- Main beam on one side of a lifting arm; it takes the arm's load into a carriage that runs on a mast, and holds two linkage pivots.
- Datum: x forward from the tower's rear face, z up from the floor, arm raised.
- Deck underside: z 276, back to a tip plate whose face is at x -1,192.
- Carriage edge: a vertical face, x 14 to 27.5. M8 threads at x 20.75, z 362, 392, 517 and 547; 8 mm dowels at z 337 and 572.
- Pivots: 20 mm pins at x -80, z 240 and x -885, z 190, in line with a parallel web.
- Room: rear wall at x 0 above the deck, mast face at x 67. With the arm down, roller axles pass below at x -1,081 to -1,011, up to z 172.
- Load at the carriage: 3.05 kN and 600 N m.
- Needed: two per arm, 100 a year.

Beam and upright are cut as one plate, so the corner that turns the load upward has no weld across it. It is 8 mm S355, laser-cut, 1,252 long.

The upright fills the space between rear wall and mast: x 6 to 60 at its foot, with 6 and 7 mm to spare. Above z 400 it tapers, since the fasteners have already taken over part of the moment. Through the lower dowel's hole the section modulus is about 3,200 mm³: 600 N m gives 190 MPa.

The beam's lower edge is at z 202. It dips to z 166 round the rear pivot, to leave 14 mm of steel under the pin, and rises to z 214 behind it, clear of the roller axles.

Pivot holes are reamed after welding, in line with the other web, and the dowel holes together with the carriage. Dowels take the shear; the M8 screws, in 9 mm holes, only clamp.

CAD program (CadQuery, mm):

```python
"""Outer web. Its upright is shimmed, screwed and dowelled to the carriage's edge, on bare faces."""

import cadquery as cq

HEAVY = 15
SEAT = 1.5  # depth of milled seats
CARRIAGE_X = 14
CARRIAGE_SCREW_Z = (362, 392, 517, 547)
CARRIAGE_DOWEL = (8, 28)
CARRIAGE_DOWEL_Z = (337, 572)
RAIL_H = 40
RAIL_W = 23
SEAT_X = CARRIAGE_X + HEAVY - SEAT  # the carriage's milled front face
RAIL_SEAT = (RAIL_W + 4, 0.5)  # width and depth of the seats ground into the mast for its rails
MAST_X = SEAT_X + RAIL_H - RAIL_SEAT[1]
ARM_TIP = -1200
ARM_BOTTOM, TIP_BOTTOM = 198, 214
ARM_DECK = 276
WEB = 8
CRANK_AT = (-80, 240)
LINK_AT = (-885, 190)
PIN_D = 20
PRESS = 0.03
CLEAR = {3: 3.4, 4: 4.5, 5: 5.5, 6: 6.6, 8: 9, 10: 11, 12: 13.5}  # clearance holes


def side_plane(y=0):
    """x and z, seen from the near side; it extrudes toward -y."""
    return cq.Workplane("XZ", origin=(0, y, 0))


def slab(corners, thickness):
    """A polygonal plate, centred on y = 0; a corner (u, v, r) is rounded."""
    plate = side_plane(thickness / 2).polyline([c[:2] for c in corners]).close().extrude(thickness)
    for u, v, radius in (c for c in corners if len(c) > 2):
        plate = plate.edges(cq.selectors.NearestToPointSelector((u, 0, v))).fillet(radius)
    return plate


def holes(points, diameter):
    return side_plane(WEB / 2).pushPoints(points).circle(diameter / 2).extrude(WEB)


CARRIAGE_SCREWS, CARRIAGE_DOWELS = ([((CARRIAGE_X + SEAT_X) / 2, z) for z in heights] for heights in (CARRIAGE_SCREW_Z, CARRIAGE_DOWEL_Z))
CARRIAGE_DOWEL_SEAT = CARRIAGE_DOWEL[0] - PRESS

back, front, top = CARRIAGE_X - 8, MAST_X - 7, CARRIAGE_DOWEL_Z[-1] + 18
x, z = LINK_AT

corners = [
    (front, ARM_BOTTOM + 4, 25),
    (front, 400),
    (back + 31, top, 5),
    (back, top, 5),
    (back, ARM_DECK, 10),
    (ARM_TIP + WEB, ARM_DECK),
    (ARM_TIP + WEB, TIP_BOTTOM + 12),
    (x - 60, TIP_BOTTOM, 20),
    (x - 22, z - 24, 20),
    (x + 22, z - 24, 20),
    (x + 55, ARM_BOTTOM + 4, 20),
]

result = (
    slab(corners, WEB)
    .cut(holes([CRANK_AT, LINK_AT], PIN_D))
    .cut(holes(CARRIAGE_SCREWS, CLEAR[8]))
    .cut(holes(CARRIAGE_DOWELS, CARRIAGE_DOWEL_SEAT))
)
```
